This shaft brings the torque of a small gearhead out to a robot joint. Zero is the front face of the planet carrier that drives it.
- Carrier: 4 mm thick steel, bored 4.5 mm, behind zero.
- Bronze bush: 5.01 mm bore, from 1.1 to 11.1 mm.
- A 0.2 mm washer runs at zero and another outside the bush. Beyond that, a DIN 6799 clip of size 4, 0.7 mm thick, holds the shaft with 0.1 mm of end play; its outer face lies at 12.05 mm.
- Coupling: 5 mm bore with a flat 4.5 mm across, at least 12 mm of it. The tip may reach 29 mm.
- 2 N m at standstill; 0.6 N m at 26 rpm; 10 N sideways at 17 mm; 10 N axially.
- Indoors, humid at times. Yearly need: 50,000.

The shaft slides in bronze and stands in damp air, so it is 420 stainless, turned, hardened to 50 HRC and ground to 4.99 mm. That leaves 0.02 mm of play in the bush.

Its rear end steps down to a 4.52 mm seat, 3.9 mm long, and the step stops against the carrier. The press is 0.02 mm tight and should hold about 3 N m by friction, against 2, an estimate still to be tested. Behind a plain land of 1.2 mm the seat is also knurled, and the knurl bites 0.1 mm into the carrier.

The clip needs a 4 mm groove, and the full torque passes through it: 16 x 2000 / (π x 64) = 159 MPa in shear, low for this steel. The groove is 0.75 mm wide, 0.05 more than the clip.

The flat starts 0.95 mm beyond the groove and runs 13.5 mm to the tip, at 26.5 mm. The bush and clip thus keep a full round, and the coupling has 1.5 mm to spare. Both ends are chamfered 0.3 mm for assembly.

The part in CadQuery (millimetres):

```python
"""Output shaft, pointing up; z = 0 is its rear end, 3.9 mm behind the carrier's front face.

The constants ending in _Z count from the gearhead's rear face. The knurl is drawn as a plain cylinder of its mean size.
"""

import cadquery as cq

BODY_L = 39.5
LEAD_IN = 0.3
REAR_L = 4.4
BOSS_L = 2
BUSH_L = 10
BUSH_PROUD = 0.1
STAGES = ((2.5, 2.5), (4, 3), (8, 4))  # width, carrier_t
CUP_FLOOR = 1
GAP = 0.1  # end float at each face of a planet; the gaps add up to take the mouldings' tolerances
WASHER_T = 0.2
SHAFT_D = 4.99
SHAFT_OUT = 17.5  # from the mounting face
FLAT_L, FLAT_ACROSS = 13.5, 4.5
CLIP_GROOVE_D = 4
CLIP_T = 0.7
CLIP_GROOVE_W = CLIP_T + 0.05
SEAT_D = 4.5
SEAT_PRESS = 0.02
SEAT_L = 3.9
END_PLAY = 0.1  # set with an outer washer of 0.1, 0.2 or 0.3; the groove's place is reckoned with the middle one
CUP_Z = REAR_L + GAP
STAGE_L = [width + carrier_t + WASHER_T + 2 * GAP for width, carrier_t in STAGES]
PLANET_Z = CUP_Z + CUP_FLOOR + GAP + sum(STAGE_L[:2])  # the output stage's
CARRIER_Z = PLANET_Z + STAGES[2][0] + GAP
SHOULDER_Z = CARRIER_Z + STAGES[2][1]
BUSH_Z = BODY_L + BOSS_L + BUSH_PROUD - BUSH_L
CLIP_Z = BUSH_Z + BUSH_L + END_PLAY / 2 + WASHER_T
SHAFT_Z = SHOULDER_Z - SEAT_L
SHAFT_L = BODY_L + SHAFT_OUT - SHAFT_Z
GROOVE_AT = CLIP_Z + CLIP_T - CLIP_GROOVE_W - SHAFT_Z  # on the shaft

r, seat, groove = SHAFT_D / 2, (SEAT_D + SEAT_PRESS) / 2, CLIP_GROOVE_D / 2
shaft = (
    cq.Workplane("XZ")
    .polyline([(0, 0), (seat - LEAD_IN, 0), (seat, LEAD_IN), (seat, SEAT_L), (r, SEAT_L),
               (r, GROOVE_AT), (groove, GROOVE_AT), (groove, GROOVE_AT + CLIP_GROOVE_W), (r, GROOVE_AT + CLIP_GROOVE_W),
               (r, SHAFT_L - LEAD_IN), (r - LEAD_IN, SHAFT_L), (0, SHAFT_L)])
    .close()
    .revolve(360, (0, 0, 0), (0, 1, 0))
)
flat = (
    cq.Workplane("XY")
    .box(r, SHAFT_D, FLAT_L, centered=(False, True, False))
    .translate((FLAT_ACROSS - r, 0, SHAFT_L - FLAT_L))
)

result = shaft.cut(flat)
```
